- The front half of a toy robot's closed left fist; a back half completes it. It doesn't move at the wrist.
- Datum: the forearm's axis on the plane where the halves meet; x outward, z up, w forward.
- The forearm ends in a wall 1.8 mm thick, at z = -53 in the middle and 0.3 mm higher 10 mm to either side. The wrist opening in it is 14.2 mm wide along x and 12.2 mm front to back. The forearm closes round the wrist from both sides.
- A guard plate sits on the outer side of the hand, from x = 12.6. Its key has a neck 2.4 mm thick and 6 mm high, centred on z = -61.5, and behind that a head 9 mm high, from x = 8.8 to 10.3.
- A thread-forming screw, 2.6 × 8, comes through the back half at x = 1, z = -71 and reaches 5.4 mm into this half.
- Children will hold the robot by this hand and twist it.
- 100,000 a year.

Twisting is the main load, so the wrist is rectangular and cannot turn in its opening. This half has a neck 14 mm wide and 6 mm deep. Above it a flange, 20 mm wide and 2.2 mm thick, lies inside the forearm, 0.4 mm over the wall in the middle and 0.1 mm at its ends. The closing forearm traps it, and the wrist needs no screw.

The fist is an ABS shell with sides of 1.5 to 2 mm and a 1.4 mm face, which grows to 2.3 mm under the finger plates and 3 mm under the thumb's knuckle. It cools far more evenly than a solid hand, which would sink. One boss near the fingertips takes the screw from the back half, with a 1 mm spigot to line the halves up. A web 4.5 mm wide joins the boss to the lower wall. Without it a slit is left between them, 0.3 mm wide at the rim and closed 4 mm in; the mould's steel would be a blade there, and break. Beside the web the steel is at least 0.8 mm thick. At the rim the plastic between the screw's hole and the outside is now 3.9 mm thick, so a faint sink may show under the hand.

A notch 1.25 mm deep in the outer rim takes half the neck of the guard's key, so closing the fist also locks the guard.

The finger plates stand 0.9 mm proud and face the mould's opening. A 7 × 5 mm window runs through the hand.

The model, in build123d:

```python
"""Fist front."""

import math
from build123d import *

wall = 1.8
slope = 0.026  # draft of plain outer faces, 1.5 degrees
taper = 0.011  # draft of ribs, bosses and bores, 0.6 degrees
inside_r, root_r = 0.8, 0.5  # radius where walls meet inside, and at the window's corners
play = 0.25
FRONT = Plane.XZ
SUB = Mode.SUBTRACT


def sin(degrees):
    return math.sin(math.radians(degrees))


def cos(degrees):
    return math.cos(math.radians(degrees))


def sheet(*points):
    return Face(Wire.make_polygon(points))


def pad(seam, corners, *levels, along=None):
    """An outline of (u, v) or (u, v, radius) corners, extruded through levels of (w, inset): drafted, stepped or bevelled."""
    along = Vector(along or seam.z_dir)
    flat = [Vector(c[0], c[1]) for c in corners]
    turn = math.copysign(1, sum(a.cross(b).Z for a, b in zip(flat, flat[1:] + flat[:1])))
    rings = []
    for w, inset in levels:
        ring = []
        for k, p in enumerate(flat):
            a, b = (p - flat[k - 1]).normalized(), (flat[(k + 1) % len(flat)] - p).normalized()
            inward = Vector(-a.Y - b.Y, a.X + b.X) * (turn / (1 + a.dot(b)))
            p, convex = p + inward * inset, math.copysign(1, a.cross(b).Z * turn)
            if len(corners[k]) == 2:
                ring.append([p])
                continue
            r = max(corners[k][2] - convex * inset, 0.3)
            centre, run = p + inward * (r * convex), r * abs(a.cross(b).Z) / (1 + a.dot(b))
            ring.append([p - a * run, centre + (p - centre).normalized() * r, p + b * run])
        rings.append([[seam.from_local_coords(p) + along * w for p in corner] for corner in ring])
    wires = [[e for corner, after in zip(ring, ring[1:] + ring[:1]) for e in ([Edge.make_three_point_arc(*corner)] if len(corner) == 3 else []) + [Edge.make_line(corner[-1], after[0])]] for ring in rings]
    faces = [Face(Wire(wires[0])), Face(Wire(wires[-1]))]
    for low, high in zip(wires, wires[1:]):
        for a, b in zip(low, high):
            if a.geom_type == GeomType.LINE:
                faces.append(sheet(a @ 0, a @ 1, b @ 1, b @ 0))
            elif (a.arc_center - b.arc_center).cross(seam.z_dir).length < 1e-6:
                way = (a @ 0 - a.arc_center).cross(a % 0)
                faces.append(Face.revolve(Edge.make_line(a @ 0, b @ 0), math.degrees(a.length / a.radius), Axis(a.arc_center, way)))
            else:
                faces.append(Face.make_surface_from_curves(a, b))
    return Solid(Shell(faces))


def box(u0, u1, v0, v1, radius=None):
    return [(u, v, radius) if radius else (u, v) for u, v in ((u0, v0), (u1, v0), (u1, v1), (u0, v1))]


def rib(seam, corners, tip, root):
    """An outline that has its size at w = tip and grows by its draft toward w = root."""
    return pad(seam, corners, (tip, 0), (root, -taper * abs(root - tip)))


def creases(solid, way):
    """The sharp edges of a solid: its ridges for way 1, its inside corners for -1."""
    bends = {}
    for face in solid.faces():
        for edge in face.edges():
            bends.setdefault(edge, []).append((face.normal_at(edge @ 0.5), edge % 0.5))
    return [edge for edge, sides in bends.items() if len(sides) == 2 and sides[0][0].get_angle(sides[1][0]) > 20 and way * sides[0][0].cross(sides[1][0]).dot(sides[0][1]) > 0]


def blended(seam, solid, radius):
    """A skin or a room with its ridges rounded, all but those that lie in the seam or behind it."""
    return Part([body.fillet(radius, [edge for edge in creases(body, 1) if seam.to_local_coords(edge @ 0.5).Z > 0.01]) for body in solid.solids()])


def block(seam, corners, base, top, inset=0.0, bevel=0.0):
    """A drafted block with a bevelled top; inset gives the room inside it."""
    if bevel <= 0.6 * inset:
        return pad(seam, corners, (base, inset), (top - inset, inset + slope * (top - inset - base)))
    edge, fall = bevel - 0.6 * inset, slope * (top - bevel - base)
    return pad(seam, corners, (base, inset), (top - inset - edge, inset + fall), (top - inset, inset + fall + edge))


def turned(seam, at, *levels):
    """A round body about the w axis at (u, v), through levels of (w, diameter)."""
    spots = [(levels[0][0], 0), *levels, (levels[-1][0], 0)]
    spots = [p for k, p in enumerate(spots) if k == 0 or p != spots[k - 1]]
    profile = sheet(*(seam.from_local_coords((at[0] + d / 2 * cos(37), at[1] + d / 2 * sin(37), w)) for w, d in spots))
    return Solid.revolve(profile, 360, Axis(seam.from_local_coords((*at, 0)), seam.z_dir))


def post(seam, at, d, tip, root):
    """A boss or a bore that has its diameter at w = tip and grows by its draft toward w = root."""
    return turned(seam, at, (tip, d), (root, d + 2 * taper * abs(root - tip)))


def above(seam):
    return pad(seam, box(-400, 400, -400, 400), (0, 0), (150, 0))


def hollowed(seam, skin, room, inside):
    """A half shell: the skin less its room, with the bosses and ribs inside it. Those that are longer stand past the seam."""
    with BuildPart() as half:
        add(skin)
        add(room.cut(*inside), mode=SUB)
        if longer := proud(seam, inside):
            add(longer)
    return half.part


def proud(seam, features):
    """What stands past the seam of these bosses and ribs."""
    return [f - above(seam) for f in features if seam.to_local_coords(f).bounding_box().min.Z < -0.01]


pilot_d = 2.15
clear_d = 2.9
boss_d, well_d, tube_d, spigot, screw_floor = 5.4, 5.4, 8, 1, 1.6
screw_seat = spigot + screw_floor
deep, core_pin = 70, 18  # past any skin; the longest core pin


def blind(seam, at, d, mouth, depth):
    """A hole with a lead-in, which narrows by its draft."""
    return turned(seam, at, (mouth - 0.1, d + 0.7), (mouth + 0.3, d), (mouth + depth, d - 2 * taper * (depth - 0.3)))


def pilot(seam, at, mouth, depth=core_pin):
    return blind(seam, at, pilot_d, mouth, depth)


def screw_boss(seam, at, tip):
    return post(seam, at, boss_d, tip, deep) - pilot(seam, at, tip)


def screw_post(seam, at, drilled, level=0):
    """The tube round a screw's well, or its boss. They meet `level` past the seam, in the half with the bosses."""
    return post(seam, at, tube_d, -level, deep) if drilled else screw_boss(seam, at, level - spigot)


def screw_well(seam, at, level=0):
    seat, fit = screw_seat - level, boss_d + play
    return turned(seam, at, (-level - 0.1, fit + 0.6), (0.3 - level, fit), (spigot - level, fit), (spigot - level, clear_d), (seat, clear_d), (seat, well_d), (deep, well_d + 2 * taper * (deep - seat)))


wrist_z = -53
wrist_x, wrist_w = 7, 6
fist_outline = [(-9, -53.3), (-14.5, -63.5, 1.5), (-10.5, -66.5), (-10.5, -70.5, 1.5), (-5, -76, 1.5), (7, -76, 1.5), (12.5, -69.5, 1.5), (12.5, -53.3)]
fist_w, fist_window, fist_screw = 12, box(-3, 4, -65.5, -60.5, root_r), (1, -71)
knuckles = [[(-7.4, -54.8), (-12.6, -63.2), (-8.6, -65), (-4, -59.5)], [(-5.8, -54.8), (-2.6, -59.5), (4, -59.5), (5.5, -54.8)], [(6.5, -54.8), (5, -60), (5, -65.5), (11, -68.5), (11, -54.8)], [(4.6, -66.6), (-2.6, -66.6), (-4.4, -74.4), (6.3, -74.4), (10.4, -69.4)], [(-3.8, -66.4), (-9, -66.4), (-9, -69.8), (-5.5, -73.4)]]
front = True

with BuildPart() as half:
    skin = pad(FRONT, fist_outline, (0, 0), (3.8, 0.1), (4.4, 0.7), (fist_w - 0.6, 0.9), (fist_w, 1.5))
    room = pad(FRONT, [c[:2] for c in fist_outline], (0, 2), (fist_w - 1.4, 2.6)) - rib(FRONT, box(-4.4, 5.4, -66.9, -59.1, root_r + 1.4), 0, fist_w)
    if front:
        web = [rib(FRONT, box(fist_screw[0] - 2.25, fist_screw[0] + 2.25, -75, fist_screw[1] - 1.3), 0, fist_w)]  # joins the boss to the lower wall, clear of the screw's hole
    else:
        web = [rib(FRONT, box(fist_screw[0] - 3.4, fist_screw[0] + 3.4, fist_screw[1], -66.5), 0, fist_w)]  # joins the screw's tube to the window
    add(hollowed(FRONT, skin, blended(FRONT, room, inside_r), [screw_post(FRONT, fist_screw, not front), *web]))
    add([pad(FRONT, corners, (fist_w - 0.7, 0), (fist_w + 0.9, 0.7)) for corners in knuckles])
    add(turned(FRONT, (-5.5, -57.5), (fist_w, 5.6), (fist_w + 1.6, 4.6)))  # the thumb's knuckle
    add([block(FRONT, box(-wrist_x, wrist_x, -54.5, -50), 0, wrist_w), block(FRONT, box(-wrist_x - 3, wrist_x + 3, wrist_z + wall + 0.4, -48.6), 0, wrist_w + 3)])
    add([pad(FRONT, fist_window, (-1, 0), (20, -0.3)), blended(FRONT, rib(FRONT, box(1.8 - wrist_x, wrist_x - 1.8, -57.5, -45), wrist_w - 1.6, -1), inside_r)], mode=SUB)
    add(rib(FRONT, box(9, 14, -64.6, -58.4), 1.25, -1), mode=SUB)  # for the plate's key
    if not front:
        add(screw_well(FRONT, fist_screw), mode=SUB)

result = half.part
```
